Operators check a vacuum pump's oil through an upright slot in a steel cover, 14 mm wide and 96 high. We need the scale that stands beside this slot and tells them where the oil should be, both before heating and when the pump is hot.

Measured from the slot's centre, the cold level is 24 mm below and the hot level 13 mm above. The two marks must not be mistaken for each other, and they must reach the slot's left edge, 7 mm left of centre.

The cover has two M2 threads for the scale, 20.5 mm left of centre, one 33 mm above and one 39 below. The heads of the cover's own screws begin 51 mm left of centre, and 60 mm above and below it.

There is no load. The oil behind the glass reaches 240 °C, and the scale gets wiped with oily rags. Make 150 a year.

Two levels have to be read against oil in a slot, on a cover that gets hot. A printed label or plastic strip would suffer there, so the scale is 1 mm aluminium sheet, anodised white, with its marks cut into the metal.

The plate is 27 mm wide. The screw line lies 13.5 mm from the slot's edge, so this width puts the screws on the plate's centre line and its right edge along the slot. It is 84 mm high, which leaves 6 mm beyond each screw centre.

Both marks start at the edge next to the oil and run 10 mm inward. The hot mark is 3 mm thick and the cold one 1.5 mm, so they differ at a glance. They are 0.3 mm deep, and wiping doesn't remove them. The laser hatches the marks and then cuts the outline in the same setting, which keeps them true to the screw holes. Those are 2.4 mm for the M2 screws.

Thickness alone doesn't say which mark is which, and an operator who takes the thick one for the cold level fills the pump 37 mm too high. So the words HOT and COLD stand beside their marks, in letters 4 mm high and 0.3 deep. COLD, the longer, is about 15 mm wide and fits the 17 mm of plate left of the marks. The laser hatches the words along with the marks.

The part in build123d (millimetres):

```python
"""Level scale. The origin is the centre of the plate's back, 20.5 mm left of the slot's centre and 3 mm below it."""

from build123d import *

SCALE = (27, 84, 1)
SCALE_SCREWS = 72
TICKS, TICK_DEEP = [(16, 3, "HOT"), (-21, 1.5, "COLD")], 0.3  # hot and cold level: height on the scale, width, word
TICK_L = 10
WORD_SIZE, WORD_GAP = 5.6, 1  # this font size gives capitals 4 high; the gap is between word and mark
CLEAR = {2: 2.4, 4: 4.5, 5: 5.5, 6: 6.6, 25: 25.5}  # clearance holes
UP = (Align.CENTER, Align.CENTER, Align.MIN)
SCALE_HOLES = [Pos(0, side * SCALE_SCREWS / 2) for side in (-1, 1)]

with BuildPart() as plate:
    Box(*SCALE, align=UP)
    with Locations(*SCALE_HOLES):
        Hole(CLEAR[2] / 2)
    with BuildSketch(Plane.XY.offset(SCALE[2])):
        for y, wide, word in TICKS:
            with Locations((SCALE[0] / 2, y)):
                Rectangle(2 * TICK_L, wide)
            with Locations((SCALE[0] / 2 - TICK_L - WORD_GAP, y)):
                Text(word, font_size=WORD_SIZE, align=(Align.MAX, Align.CENTER))
    extrude(amount=-TICK_DEEP, mode=Mode.SUBTRACT)

result = plate.part
```
